The iron casing of a garden water pump has one port for filling and one for draining before frost. This part closes either of them.

- Port: G1/4 internal thread, 16 mm deep from a flat face. A circle 23 mm across is clear round it. An 8 mm tie bolt runs across beside the filling port, its axis 15.8 mm to the side of the port's axis and 9 mm above the face.
- Seal: a flat aluminium ring, 13.3 mm bore, 21 mm outside, 1.5 mm thick, lies on that face.
- Pressure: cold water at 10 bar.
- Use: a fitter opens it with an ordinary open spanner, sometimes after years in the wet, and it must not have rusted into the casing.
- Quantity: 20,000 a year, two per pump.

Pressure hardly loads this plug: 10 bar over the ring's 13.3 mm bore is 139 mm² × 1 N/mm² = 139 N. Spanner, thread and sealing ring set its sizes instead.

It is turned from brass hexagon bar, 18 mm across flats, so the flats need no milling. Brass cuts freely and does not rust into the iron thread. The head is 20 mm high, and its top corners are chamfered.

The filling port sets that height. The tie bolt there takes up 5 to 13 mm above the face and comes within 11.8 mm of the plug's axis, while the jaws of an 18 mm open spanner reach about 19 mm from that axis. An 8 mm head would give a full grip at the draining port, but here its top would stand 9.5 mm above the face, 3.5 mm below the top of the bolt, and the jaws would strike the bolt before they had turned the plug by one flat. The top of the 20 mm head stands 21.5 mm above the face, which leaves 8.5 mm of head for the spanner above the bolt.

The head covers the sealing ring from its bore out to 18 mm, a band about 2.3 mm wide. A 2 mm relief under the head lets the thread end before the face, so the head sits flat on the ring.

The shank is 15.5 mm long. With the ring in place 14 mm enters the port, which leaves 2 mm of thread below it. The plug therefore tightens on the ring and never on the end of the thread.

The model, in CadQuery:

```python
"""Plug."""

import math

import cadquery as cq

PLUG_D = 13.16
PLUG_AF = 18
PLUG_HEAD = 20  # lifts the spanner over the tie bolt
PLUG_L = 15.5


def hexagon(flats, height):
    envelope = (
        cq.Workplane("XZ")
        .polyline([(0, 0), (flats, 0), (flats / 2 + 2.5, height - 1.5), (flats / 2 - 0.5, height), (0, height)])
        .close()
        .revolve(360, (0, 0, 0), (0, 1, 0))
    )
    return (
        cq.Workplane("XY")
        .polygon(6, flats / math.cos(math.pi / 6))
        .extrude(height)
        .intersect(envelope)
    )


head = PLUG_HEAD

r = PLUG_D / 2
shank = (
    cq.Workplane("XZ")
    .polyline([(0, 0), (r - 1, 0), (r - 1, -2), (r, -2), (r, 1 - PLUG_L), (r - 1, -PLUG_L), (0, -PLUG_L)])
    .close()
    .revolve(360, (0, 0, 0), (0, 1, 0))
)

result = hexagon(PLUG_AF, head).union(shank)
```
